When a drone's battery is lowered in, its front face slides down past a cross member of the frame. It needs a smooth guide there that also refuses a pack put in backwards. 300 a year.

All sizes are from the middle of the member's rear face. The member is 40 mm high, with M4 threads 55 mm left and right at mid-height. Leads pass through windows in it that start 96 mm out on both sides; keep these free.

The pack's front face hangs 10 mm from the member. It carries an upright rib, 6 mm wide and 3 mm proud, centred 30 mm to the left. Its back has no rib, and the guide behind the pack is plain, 0.4 mm from it.

The pack is aluminium, weighs 11 kg, and is changed many times a day by hand. Stood on its nose, the aircraft rests the pack on this guide: 108 N. Wash water gets in.

Aluminium rubs on this face at every change, often wet. Acetal slides dry, hardly takes up water, and won't scratch the pack. A strip with bevelled edges is sawn to length and milled; nothing about the shape needs a mould.

It is 9.6 mm thick, which leaves 0.4 mm to the pack. The slot for the rib is 10 mm wide, so the rib has 2 mm on each side and finds its way in; the slot only tells front from back, and doesn't locate the pack sideways. The slot is 4 mm deep for a rib of 3. A pack turned round brings its rib to the other side of the bay, and no slot is there.

The strip runs 24 mm above the screws and 36 below, so it holds the pack over more height than the member has. The 5 mm bevels lead the pack in and out. At 176 mm long it ends 8 mm short of the windows. The M4 heads sit in wells 5.6 mm deep, clear of the moving pack.

The part in FreeCAD (millimetres):

```python
"""Keyed guide, lying on its back: y is up on the aircraft, and z points from the member to the pack."""

import FreeCAD as App
import Part
from FreeCAD import Vector

SIDES = (1, -1)
CLEAR = {2.5: 2.9, 3: 3.4, 4: 4.5, 5: 5.5}
GUIDE_SCREW_X = 55
KEY_X, KEY_W, KEY_OUT = -30, 6, 3  # a rib on the front runs in a slot of its guide, so that the pack goes in one way only
GUIDE_L, GUIDE_SPAN, GUIDE_T, GUIDE_BEVEL, GUIDE_SEAT, GUIDE_WELL_D = 176, (-36, 24), 9.6, 5, 4, 9  # the span is below and above its screws
GUIDE_SECTION = [(GUIDE_SPAN[1], 0), (GUIDE_SPAN[1], GUIDE_T - GUIDE_BEVEL), (GUIDE_SPAN[1] - GUIDE_BEVEL, GUIDE_T),
                 (GUIDE_SPAN[0] + GUIDE_BEVEL, GUIDE_T), (GUIDE_SPAN[0], GUIDE_T - GUIDE_BEVEL), (GUIDE_SPAN[0], 0)]
KEYWAY_W, KEYWAY_DEPTH = KEY_W + 4, KEY_OUT + 1


def make_battery_guide():
    points = [Vector(-GUIDE_L / 2, y, z) for y, z in GUIDE_SECTION]
    section = Part.Face(Part.makePolygon(points + points[:1]))
    guide = section.extrude(Vector(GUIDE_L, 0, 0))
    for side in SIDES:
        x = side * GUIDE_SCREW_X
        hole = Part.makeCylinder(CLEAR[4] / 2, GUIDE_T, Vector(x, 0, 0))
        well = Part.makeCylinder(GUIDE_WELL_D / 2, GUIDE_T - GUIDE_SEAT, Vector(x, 0, GUIDE_SEAT))
        guide = guide.cut(hole).cut(well)
    return guide


keyway = Part.makeBox(KEYWAY_W, GUIDE_L, KEYWAY_DEPTH,
                      Vector(KEY_X - KEYWAY_W / 2, -GUIDE_L / 2, GUIDE_T - KEYWAY_DEPTH))
guide = make_battery_guide().cut(keyway)

result = guide.removeSplitter()
Part.show(result)
```
